The knob's spindle in a wall safe's door needs a steady inner end, and this piece gives it one in the door's sheet steel cover, where the owner sees it from inside. The cover is 1.52 mm thick with a 12 mm hole; measured inward from its visible face, the spindle's 6 mm tail ends 5.5 mm down, its last millimetre coned to 4 mm, and begins 19.5 mm down, and a nut lies below that. The spindle turns a quarter turn a few times a day, with at most 100 N sideways, and the cover must go on and off over the tail; 2,000 a year.

Brass runs well on a steel tail without care, and looks right where it shows. The cap is turned in one piece from C360 bar.

It passes through the cover's hole, which is kept free of paint, with a body of 11.9 mm and rests on a rim 15 mm wide and 2 high. A standard clip in a 10 mm groove holds it behind the sheet, with 0.35 mm of play for the paint.

The blind bore is 6.5 mm wide. It starts 12 mm down, so it takes in 6.5 mm of the tail, 5.5 mm of it at full width, and 100 N over 6 × 5.5 mm is about 3 MPa, which is little for brass. Its straight part ends 2.5 mm beyond the tail, which therefore never pushes the cover off. Half a millimetre of play lets the cover slip over the tail, whose coned end enters blind. The closed end hides the spindle.

The part in OpenSCAD (millimetres):

```openscad
// Spindle cap. The closed brass bearing for the spindle's inner end.

$fn = 96;

THIN = 1.52;
CAP_RIM = 15;
CAP_RIM_T = 2;
CAP_D = 11.9;
CAP_L = 12;
CAP_BORE = 6.5;
CAP_BORE_L = 9;
CAP_GRIP = THIN + 0.35;
CLIPS = [[5, 11, 0.7], [6, 12, 0.7], [8, 16, 1], [10, 20, 1.2]];  // DIN 6799: groove, outside, thickness

// A piece of revolution about z, from its [diameter, z] corners.
module turned(profile) {
    rotate_extrude()
        polygon([for (p = profile) [p[0] / 2, p[1]]]);
}

// Thickness of the DIN 6799 clip for a groove size.
function clip_t(size) = [for (c = CLIPS) if (c[0] == size) c[2]][0];

// Corners of a DIN 6799 clip groove that begins at z.
function groove(shaft, size, z) =
    let (end = z + clip_t(size) + 0.05)
    [[shaft, z], [size, z], [size, end], [shaft, end]];

clip = -CAP_GRIP - clip_t(10) - 0.05;

turned(concat(
    [
        [0, CAP_BORE_L - CAP_L + 0.3 * CAP_BORE],
        [CAP_BORE, CAP_BORE_L - CAP_L],
        [CAP_BORE, -CAP_L],
        [CAP_D - 1, -CAP_L],
        [CAP_D, 0.5 - CAP_L],
    ],
    groove(CAP_D, 10, clip),
    [
        [CAP_D, 0],
        [CAP_RIM, 0],
        [CAP_RIM, CAP_RIM_T - 0.5],
        [CAP_RIM - 1, CAP_RIM_T],
        [0, CAP_RIM_T],
    ]
));
```
